Drivers read a car radio's dial through this clear front. It closes a shallow tray in which a pointer swings. Datum: midway between the control shafts; heights up.

- Tray front: ±46.4 wide, from −5.4 to 23.6, open at the top. Its side and bottom walls are about 1.5 mm thick, with inner faces at ±44.9 and height −3.9.
- The pointer comes within 0.8 mm of the tray's front plane, between x −30 and 35.
- A panel stands 1.7 mm in front of the tray and shows ±43.3, from −3 to 19.7. Nothing else may be seen.
- A sheet roof lies at height 24.
- A 3.4 mm adjusting spindle turns through the window at x 38.2, height 14.4.
- Up to 70 °C in sunlight; permanently fixed.
- 50,000 a year.

Clear, stiff and steady in sunlight: that is acrylic, moulded in a polished tool. The gate sits on the lower edge, which the front panel hides.

The plate is 1.5 mm thick, which leaves 0.2 mm to the panel. Its outline is 92.8 × 29 mm, and so rests on the tray's wall edges, where it is cemented; the top stays 0.4 mm below the roof.

Two ribs on the back, 1.1 mm wide and 1.2 mm high, drop inside the tray's side walls with about 0.1 mm of play. Their lower ends meet the tray's floor with the same play, so the window locates itself while the cement sets. The ribs begin at x ±43.7, just outside the visible field and well clear of the pointer. A 4 mm hole gives the spindle 0.3 mm all round.

The part in OpenSCAD (millimetres):

```openscad
// Dial window.

$fn = 96;

DIAL_TOP = 19.7;
NOSE_W = 93;
NOSE_LOW = -5.5;
WINDOW_T = 1.5;
TRIMMER_AT = [38.2, 14.4];
TRIMMER_HOLE = 4;
CASE_H = 50;
CASE_T = 1;
ROOF_Z = CASE_H / 2 - CASE_T;
RIB_H = 1.2;
eps = 0.01;

// A rectangle between its edges.
module span(x0, x1, y0, y1) {
    translate([x0, y0]) square([x1 - x0, y1 - y0]);
}

module window() {
    difference() {
        linear_extrude(WINDOW_T)
            offset(r = 0.5) offset(delta = -0.5)
                span(0.1 - NOSE_W / 2, NOSE_W / 2 - 0.1, NOSE_LOW + 0.1, ROOF_Z - 0.4);
        translate([TRIMMER_AT[0], TRIMMER_AT[1], -eps])
            cylinder(d = TRIMMER_HOLE, h = WINDOW_T + 2 * eps);
    }
}

// ribs that locate it in the tray
module ribs() {
    for (side = [0, 1])
        mirror([side, 0, 0])
            translate([0, 0, -RIB_H])
                linear_extrude(RIB_H + eps)
                    span(NOSE_W / 2 - 2.8, NOSE_W / 2 - 1.7, NOSE_LOW + 1.7, DIAL_TOP);
}

union() {
    window();
    ribs();
}
```
